Design the front cap of a 500 N push-rod actuator. It carries the rod's guide and both end stops, and clamps the main bearing. Distances run back from its front face.

- Front stop: 17.5 mm urethane ring standing on a floor at 7.5 mm, under a 19 mm steel washer.
- Guide: 11.97 mm nose through that floor; 25.6 mm flange seated at 14.5 mm; two M2 screws, 21.8 mm apart on the 0° line, reach 3 mm in.
- Inner stop: a ring and washer of the same diameters, standing on the guide's flange from 16.5 to 23 mm.
- Housing: joint at 18 mm, bore 32 mm for 9 mm, then 30 mm. Rim 40 mm round, six 2.5 mm radius lobes on a 42 mm circle, each with an M2.5 screw, 4.5 mm head. A 1.5 mm spring pin, 1.7 mm across its free end, stands 2.5 mm proud, 18.3 mm out at 90°.
- Bearing: outer ring 30/25.6 mm, its shim's face at 29.5 mm.
- A 23 mm nut spins inside from 24 mm on.

Stop blows reach 1.7 kN either way. Quantity: 1,000 a year.

The guide and the bearing must share one axis, so the cap is turned from 6061-T6 bar with the guide's seat and the housing spigot cut in the same set-up. Lobes and holes are milled after.

The nose is 22 mm with a 19.4 mm pocket. That clears the washer and leaves the ring 0.95 mm all round to bulge when struck. Between the pocket and the guide's seat stands a 7 mm web; it takes the blows from both sides and has depth for the M2 threads.

Behind the joint, a 31.97 mm spigot, 3 mm long, centres the cap. A sleeve, 29.6 mm over 26, goes on to the shim at 29.5 mm. It touches only the outer ring, clears the spinning nut, and carries 1.7 kN on the 105 mm² of its chamfered end, or 16 MPa.

The dome is 35.5 mm, so the screw heads sit on the flange with 1 mm to spare. A 1.8 mm hole takes the pin loosely: it sets the angle, the spigot the centre.

The model, in build123d:

```python
"""Front cap. Carries the bush and both buffers; its sleeve clamps the main bearing's outer ring."""

import math
from build123d import *

OVERTRAVEL = 1  # from each end of the stroke to its buffer
LEAD_IN = ("C", 0.3)
CHAMFER = ("C", 0.5)
PILOT_PLAY = 0.03  # off every spigot
BODY_D = 40
LOBES = 6
SCREW_CIRCLE = 42
LOBE_R = 2.5
LOBE_BLEND = 3
BLANK_D = 47.6  # turned before the lobes are milled
SEAM_BREAK = 0.2
SMALL_SCREW = dict(d=2, pitch=0.4, head=3.8, key=1.5)  # ISO 4762 M2
CAP_SCREW_HOLE = 2.7
SMALL_TAP_DEPTH = 4
PIN_RADIUS = 18.3
PIN_SLIP_HOLE, PIN_SLIP_DEPTH = 1.8, 3  # takes the free end
HOUSING_PIN_ANGLE = 90
NOSE_D, NOSE_L = 22, 4.5
DOME_D, DOME_R = 35.5, 3
FRONT_DOME_L, FRONT_FLANGE_L = 8, 5.5
AT_FRONT_FLANGE = NOSE_L + FRONT_DOME_L
AT_FRONT_HOUSING = AT_FRONT_FLANGE + FRONT_FLANGE_L
MAIN_BEARING = dict(bore=17, outer=30, width=7, ball=3.5, balls=14)  # four-point contact, preloaded, so that the rotor has no end play
MAIN_SEAT_Z = 19  # shoulder, from the front housing's face
MAIN_SHOULDER_D = 26
CAP_PILOT_D = 32
CAP_PILOT_L = 3
CLAMP_SLEEVE_D = 29.6
SHIM_T = 0.5
AT_MAIN_BEARING = AT_FRONT_HOUSING + MAIN_SEAT_Z - MAIN_BEARING["width"]
AT_SHIM = AT_MAIN_BEARING - SHIM_T
RETAINER_L = 6
AT_NUT = AT_MAIN_BEARING - RETAINER_L
BUFFER_T = 5
STOP_WASHER_T = 1.5
NOSE_POCKET_D = 19.4  # leaves the ring room to bulge
NUT_CLEARANCE = 1  # between the inner washer and the turning nut
AT_WIPER = OVERTRAVEL + STOP_WASHER_T
AT_NOSE_FLOOR = AT_WIPER + BUFFER_T
AT_INNER_STOP = AT_NUT - NUT_CLEARANCE
AT_BUMPER = AT_INNER_STOP - STOP_WASHER_T - BUFFER_T
BUSH_D = 12
BUSH_FLANGE_L = 2
BUSH_SCREW_CIRCLE = 21.8
AT_CAP_FLOOR = AT_BUMPER - BUSH_FLANGE_L


def polar(radius, angle):
    return radius * math.cos(math.radians(angle)), radius * math.sin(math.radians(angle))


def half_section(corners):
    """Half of a turned section. A corner is (diameter, z), with ("C", size) or ("R", size) where it is chamfered or rounded."""
    with BuildSketch(Plane.XZ) as section:
        with BuildLine():
            Polyline(*[(d / 2, z) for d, z, *_ in corners], close=True)
        make_face()
        for d, z, (kind, size) in (corner for corner in corners if len(corner) == 3):
            (chamfer if kind == "C" else fillet)(section.vertices().sort_by_distance((d / 2, z, 0))[0], size)
    return section.sketch


def lobed_outline(z=0):
    with BuildSketch(Plane.XY.offset(z)) as outline:
        Circle(BODY_D / 2)
        with PolarLocations(SCREW_CIRCLE / 2, LOBES):
            Circle(LOBE_R)
        roots = [v for v in outline.vertices() if abs(math.hypot(v.X, v.Y) - BODY_D / 2) < 1e-4]
        fillet(roots, LOBE_BLEND)
    return outline.sketch


def blind_hole(d, depth, tap=None):
    """A drilled hole down from z = 0, with its 118 degree point. A tapped one is d wide to depth, and its core goes two pitches on."""
    core, bottom = (d - tap, depth + 2 * tap) if tap else (d, depth)
    thread = [(d, 0), (d, -depth), (core, -depth)] if tap else [(d, 0)]
    with BuildPart() as hole:
        revolve(half_section([(0, 0), *thread, (core, -bottom), (0, -bottom - 0.3 * core)]), Axis.Z)
    return hole.part


def seam_edge(part, z):
    """The lobed rim of the joint face at z."""
    return max(part.faces().filter_by(Plane.XY).filter_by_position(Axis.Z, z - 0.01, z + 0.01), key=lambda face: face.area).outer_wire().edges()


LOBE_SPOTS = [polar(SCREW_CIRCLE / 2, k * 360 / LOBES) for k in range(LOBES)]
HOUSING_PIN_SPOT = polar(PIN_RADIUS, HOUSING_PIN_ANGLE)
BUSH_SCREW_SPOTS = [(side * BUSH_SCREW_CIRCLE / 2, 0) for side in (1, -1)]
FRONT_CAP_DOME = [(NOSE_D, 0, CHAMFER), (NOSE_D, NOSE_L), (DOME_D, NOSE_L, ("R", DOME_R)), (DOME_D, AT_FRONT_FLANGE), (BLANK_D, AT_FRONT_FLANGE)]
FRONT_CAP_SPIGOT = [
    (BLANK_D, AT_FRONT_HOUSING), (CAP_PILOT_D - PILOT_PLAY, AT_FRONT_HOUSING), (CAP_PILOT_D - PILOT_PLAY, AT_FRONT_HOUSING + CAP_PILOT_L, CHAMFER),
    (CLAMP_SLEEVE_D, AT_FRONT_HOUSING + CAP_PILOT_L), (CLAMP_SLEEVE_D, AT_SHIM, LEAD_IN),
]
FRONT_CAP_INSIDE = [
    (MAIN_SHOULDER_D, AT_SHIM, LEAD_IN), (MAIN_SHOULDER_D, AT_CAP_FLOOR), (BUSH_D, AT_CAP_FLOOR, CHAMFER),
    (BUSH_D, AT_NOSE_FLOOR),
]
NOSE_POCKET = [(NOSE_POCKET_D, AT_NOSE_FLOOR), (NOSE_POCKET_D, 0, LEAD_IN)]

tapped, pinned = blind_hole(SMALL_SCREW["d"], SMALL_TAP_DEPTH, SMALL_SCREW["pitch"]), blind_hole(PIN_SLIP_HOLE, PIN_SLIP_DEPTH)
with BuildPart() as cap:
    revolve(half_section(FRONT_CAP_DOME + FRONT_CAP_SPIGOT + FRONT_CAP_INSIDE + NOSE_POCKET), Axis.Z)
    extrude(lobed_outline(), AT_SHIM, mode=Mode.INTERSECT)
    chamfer(seam_edge(cap, AT_FRONT_HOUSING), SEAM_BREAK)
    with Locations(*LOBE_SPOTS):
        Hole(CAP_SCREW_HOLE / 2)
    with Locations(*[(x, y, AT_CAP_FLOOR) for x, y in BUSH_SCREW_SPOTS]):
        add(tapped, mode=Mode.SUBTRACT)
    with Locations((*HOUSING_PIN_SPOT, AT_FRONT_HOUSING)):
        add(pinned, mode=Mode.SUBTRACT)

result = cap.part
```
